The rear of a small hollow-shaft motor must be closed by a piece that carries the rear bearing and the brake. Distances run from the motor case's rear face, positive into the motor.

- Case: bore 50.06 mm, outside 56 mm; three countersunk M3 screws come in radially at +3.5, at 105°, 225° and 345°.
- Bearing 25 × 37 × 7 mm from +1 to +8, free to slide. Behind it a wave spring, 31 × 36.5 mm, needs 2.5 mm and presses with up to 180 N.
- Windings begin at +10.
- Brake: 52 mm across, front face at −3, 0.5 N m, three M3 screws from behind on a 44 mm circle at 45°, 165° and 285°.
- The 25 mm shaft passes through.
- 900 a year.

Bearing, case and brake must share one axis, so I turn the piece from 6061-T6 and cut the seats concentric.

A 50 mm spigot goes 8 mm into the case and stops on a shoulder against its rear face. The bearing's pocket is 37 mm wide and 9.5 mm deep: 7 for the bearing and 2.5 for the spring. The spring rests on a lip 1.5 mm thick; 180 N shears it at 180 / (π × 37 × 1.5) = 1 MPa. The lip's 31 mm hole clears the shaft by 3 mm all round.

Behind, a rim 1.2 mm high with a 52.08 mm bore centres the brake. Its three M3 threads run through the full 11 mm between pocket and spigot.

The radial threads lie 60° from those. Only 6.5 mm of metal stands between spigot and bearing seat, so they are 4 mm deep and their core holes stop at 4.9 mm, leaving 1.6 mm for the drill's point and a wall.

The model, in FreeCAD:

```python
"""Wrist end shield. The motor case's rear face is z = -8.5, and +z points into the motor."""

import FreeCAD as App
import Part
from FreeCAD import Vector

FIT = 0.04
LEAD_IN = 0.4


class SMALL:
    front = 57.5
    gear_length = 23.5
    stator = 50
    stack = 8
    coil = 4
    brake = 52
    brake_circle = 44


TAIL_BEARING = (25, 37, 7)


class WAVE:
    room = 2.5


class CASE:
    wall = 3
    front = 8
    pilot = 1.2
    screw = 6.5
    under_hole = 1.6
    shield = 11


j = SMALL  # stations along the axis, from the output back
j.out_face = j.front - 7
j.gear_back = j.out_face - j.gear_length
j.case = j.stator + 2 * CASE.wall
j.stack_front = j.gear_back - CASE.front - 1.5 - j.coil
j.coil_back = j.stack_front - j.stack - j.coil
j.shield_back = j.coil_back - 2 - CASE.shield
j.tail_bearing = j.shield_back + CASE.shield - TAIL_BEARING[2]
PITCH = {2.5: 0.45, 3: 0.5, 4: 0.7, 5: 0.8, 6: 1, 8: 1.25}  # ISO metric coarse
FLIP = App.Rotation(Vector(1, 0, 0), 180)
TO_X = App.Rotation(Vector(0, 1, 0), 90)


def half_section(*corners):
    """The half section of a round piece through corners (radius, z) or (radius, z, chamfer)."""
    points = []
    for k, corner in enumerate(corners):
        here = Vector(corner[0], 0, corner[1])
        if len(corner) == 2:
            points.append(here)
        else:
            for other in (corners[k - 1], corners[(k + 1) % len(corners)]):
                points.append(here + (Vector(other[0], 0, other[1]) - here).normalize() * corner[2])
    return Part.Face(Part.makePolygon(points + points[:1]))


def circle_of(count, diameter, z, start, turn):
    """Places on a bolt circle."""
    return [App.Placement(Vector(), App.Rotation(Vector(0, 0, 1), start + 360 * k / count))
            * App.Placement(Vector(diameter / 2, 0, z), turn) for k in range(count)]


def drill(places, diameter, depth, above=0):
    """Holes that go down each place's z."""
    hole = Part.makeCylinder(diameter / 2, depth + above, Vector(0, 0, above), Vector(0, 0, -1))
    return [hole.transformed(place.toMatrix()) for place in places]


def tap(places, size, depth, above, room):
    """Blind threads, with the core hole three pitches deeper, as far as there is room."""
    return (drill(places, size, depth, above)
            + drill(places, size - PITCH[size], min(depth + 3 * PITCH[size], room)))


def shield_screws(j):
    return circle_of(3, j.case, j.shield_back + CASE.screw, 105, TO_X)


def brake_screws(j, z):
    return circle_of(3, j.brake_circle, z, 45, FLIP)


back, front, seat, spigot = j.shield_back, j.shield_back + CASE.shield, TAIL_BEARING[1] / 2, j.stator / 2
pilot, floor = j.brake / 2 + FIT, j.tail_bearing - WAVE.room

section = half_section((seat - 3, back), (pilot, back), (pilot, back - CASE.pilot, LEAD_IN),
                       (j.case / 2, back - CASE.pilot, LEAD_IN), (j.case / 2, back + 3), (spigot, back + 3),
                       (spigot, front, LEAD_IN), (seat, front, LEAD_IN), (seat, floor), (seat - 3, floor))
part = section.revolve(Vector(0, 0, 0), Vector(0, 0, 1), 360)
part = part.cut(drill(brake_screws(j, back), 3, CASE.shield))

inward = App.Placement(Vector(0, 0, -CASE.wall), App.Rotation())
part = part.cut(tap([p * inward for p in shield_screws(j)], 3, 4, 0.5, spigot - seat - CASE.under_hole))  # the drill's point leaves the bearing's seat a wall

result = part.removeSplitter()
Part.show(result)
```
